In a hydraulic log splitter, a log is pushed endwise against an upright steel plate. Its sawn end must not slip sideways or climb while the wedge enters. Three of these parts, set one above another across each plate, give the grip.

- Plate: 124 mm wide, flat, weldable steel.
- Room: no more than 10 mm out from the plate's face, as anything more is lost to log length.
- Load: 119 kN straight onto the plate, normally shared by three; a slanting log end can put it all on one.
- Outdoors, with wet wood and bark.
- Six in each machine, 12,000 a year.

A row of points bites into end grain, and a plate set on edge gives that row with a single cut. The rib is 6 mm S355, laser-cut, 114 mm long, which leaves 5 mm of plate at each end. The straight back edge is welded to the plate.

Six teeth at a pitch of 19 mm rise from 5 mm at the roots to 9 mm at the tips, inside the 10 mm allowed. The 5 mm of solid rib below the roots leaves a place for the weld along both faces.

If one rib takes the whole push, the section at the roots bears 119,000 / (114 × 6) = 174 MPa, about half the yield. The sharp tips will blunt first, and the solid strip behind them still holds.

The part in CadQuery (millimetres):

```python
"""Toothed rib."""

import cadquery as cq

FRAME_T = 6
RIB_L = 114
RIB_ROOT = 5
RIB_TIP = 9
RIB_TEETH = 6

teeth = [(RIB_TIP if i % 2 else RIB_ROOT, RIB_L * (i / (2 * RIB_TEETH) - 0.5)) for i in range(2 * RIB_TEETH + 1)]

result = (
    cq.Workplane("XY")
    .polyline([(0, -RIB_L / 2), *teeth, (0, RIB_L / 2)])
    .close()
    .extrude(FRAME_T)
)
```
